- Holds one of the two pivots of a spring balancer on a robot's welded shoulder frame.
- Pivot axis: 382 mm above the frame's steel floor plate, level, and square to the arm's middle plane.
- The floor plate ends 85 mm ahead of the pivot axis, and screw heads stand on it from 269 mm ahead.
- Pivot pin: 48 mm, with an 86 mm cap held by four M8 screws on a 68 mm circle, over a 110 mm shim. Shim, cap and grease nipple stand 19 mm proud.
- Inside, the balancer's face is 66 mm from the middle plane and needs a 4 mm gap. Outside, a moving link passes at 111 mm.
- Load: 9.7 kN toward the front, up to 22° above level.
- 150 a year.

Between balancer and link there are 45 mm. Take off the 4 mm gap, 19 mm of shim, cap and nipple, and 4 mm to clear the link, and 18 mm remain for the eye. Plate of 18 mm all the way down would be slender sideways, so I plasma cut the strut from 30 mm S355 and face only a 140 mm circle round the pin down to 18 mm. Left at 30 mm, it would push the cap into the link.

The foot is 157 mm long and is welded to the floor. The pull bends the strut in its own plane with about 4.0 kN m at the foot. There 30 x 157² / 6 = 123,000 mm³, so the stress in the plate is 33 MPa. The weld needs a leg of 20 mm along both sides: its throats then add up to 28 mm and see about 35 MPa, low enough for a weld that is loaded at every cycle. A leg of 10 mm would see twice that.

The outline runs straight from the foot to a 56 mm radius round the pin. Facing, the 48 mm bore and the M8 threads follow after welding, so the pivot ends up true to the frame.

The model, in CadQuery:

```python
"""Strut.

The origin is on the arm's shoulder axis, level with the pivot axis and 660 ahead of it. X runs to the rear, Y up, and Z inward to the balancer; z = 0 is the outer face, 100 from the arm's middle plane.
"""

import math
import cadquery as cq


def polar(r, angle, start=(0, 0)):
    return (start[0] + r * math.cos(math.radians(angle)), start[1] + r * math.sin(math.radians(angle)))


def ring(d, count, first=0, centre=(0, 0)):
    """Places on a bolt circle."""
    return [polar(d / 2, first + 360 * k / count, centre) for k in range(count)]


shoulder = (-280, 1205)
trunnion = (660, 0)
lead_in = 1
fixing_d = 6.6  # holes by which large pieces are screwed to the machine table
floor_z = 783
floor_t = 40
sole = floor_z - shoulder[1]
strut_t = 30
strut_fixings = [(505, -340), (560, -250), (622, -90)]
strut_foot = [(415, sole + floor_t), (572, sole + floor_t)]
strut_eye_r = 56
strut_face_d, strut_eye_t = 140, 18  # its eye is faced down, so that the trunnion's cap clears the drive link
trunnion_d = 48
trunnion_screws = ring(68, 4, centre=trunnion)


def tangent_point(corner, side):
    """Where the line from a corner of the foot touches the eye; side is 1 for the rear, -1 for the front."""
    angle = math.atan2(corner[1] - trunnion[1], corner[0] - trunnion[0])
    angle += side * math.acos(strut_eye_r / math.dist(corner, trunnion))
    return polar(strut_eye_r, math.degrees(angle), trunnion)


front, rear = strut_foot
face_cut = strut_t - strut_eye_t

strut = (
    cq.Workplane("XY")
    .moveTo(*front)
    .lineTo(*rear)
    .lineTo(*tangent_point(rear, 1))
    .tangentArcPoint(tangent_point(front, -1), relative=False)
    .close()
    .extrude(strut_t)
)

# the eye, faced down from the outer side
strut = strut.cut(cq.Workplane("XY").center(*trunnion).circle(strut_face_d / 2).extrude(face_cut))

# the trunnion's seat, its screws and the fixings
strut = (
    strut.faces(">Z").workplane(origin=(0, 0, 0))
    .pushPoints([trunnion]).hole(trunnion_d)
    .pushPoints(trunnion_screws).hole(8)
    .pushPoints(strut_fixings).hole(fixing_d)
)

# the seat's lead-in
reach = trunnion_d / 2 + 1
mouth = cq.selectors.BoxSelector(
    (trunnion[0] - reach, trunnion[1] - reach, face_cut - 1),
    (trunnion[0] + reach, trunnion[1] + reach, face_cut + 1),
    boundingbox=True,
)
result = strut.edges(mouth).chamfer(lead_in)
```
